- Carries a water pipe behind the centre beam of a spray boom; two lugs share the pipe.
- Datum: the beam's axis. The beam is a 50 mm square stainless tube on edge, so one corner points back. Its faces would meet 35 mm from the axis, and it is rounded by 4 mm.
- Pipe: stainless, 28 mm outside, parallel to the beam, its axis 72 mm behind and 28 mm below the datum.
- The pipe has a bend and end fittings, so it can't be threaded through a closed hole. It is brought up from behind.
- Load per lug: 100 N down, and 50 N along the pipe from the supply hose.
- Water and feed drip on it.
- 300 a year.

The lug bridges about 33 mm between a beam corner and a pipe, so a flat plate across both is the shortest path. I cut it by laser from 3 mm 304, which welds to both neighbours without a coating to burn.

At the beam it has a right-angled notch that sits over the rear corner. It bears 19 mm on the upper face and 31 mm on the lower one, so the notch sets its angle during welding. At the pipe it ends in an open arc of 14 mm radius and 25 mm height. The pipe is laid into it from behind and welded.

Downward load is easy for a plate on edge. The push along the pipe bends it the thin way, and acts at the pipe's axis, 47 mm from the corner: 50 N × 47 mm = 2,350 N mm. Even with only its 25 mm end height, that is 63 MPa at 3 mm, under a third of 304's yield of about 205 MPa. Two outer corners are rounded by 4 mm.

The part in FreeCAD (millimetres):

```python
"""Feed lug."""

import math
import FreeCAD as App
import Part
from FreeCAD import Vector

BEAM_Z = 460
BEAM = 50
RIDGE = BEAM / math.sqrt(2)  # from the beam's axis to where its faces would meet
PIPE_D = 25
FRONT_D = 18
NIPPLES = {"3/8": (FRONT_D, 17.8, 10.5, 2.65), "1/2": (PIPE_D, 24.8, 14, 3.15), "1": (28, 34.5, 21, 4)}  # pipe, collar, bore, width of the thread relief
FEED_D = NIPPLES["1"][0]
FEED_Y = 72
FEED_Z = 432
CRADLE_T = 3


def make_feed_lug():
    """From the beam's rear faces to the feed pipe, about the beam's axis; x points back, y up and z along the beam"""
    drop = FEED_Z - BEAM_Z
    low = (26, drop - 11)
    high = (RIDGE - 2, 24)
    corners = [(RIDGE - 16, 16), (RIDGE, 0), (RIDGE - 25, -25), low, (FEED_Y, drop - 11), (FEED_Y, drop + 11), high]
    points = [Vector(x, y, 0) for x, y in corners]
    lug = Part.Face(Part.makePolygon(points + points[:1])).extrude(Vector(0, 0, CRADLE_T))

    rounded = [Vector(x, y, CRADLE_T / 2) for x, y in (low, high)]
    edges = [e for e in lug.Edges if any(e.CenterOfMass.distanceToPoint(p) < 0.01 for p in rounded)]
    lug = lug.makeFillet(4, edges)

    return lug.cut(Part.makeCylinder(FEED_D / 2, CRADLE_T + 2, Vector(FEED_Y, drop, -1)))


result = make_feed_lug()
Part.show(result)
```
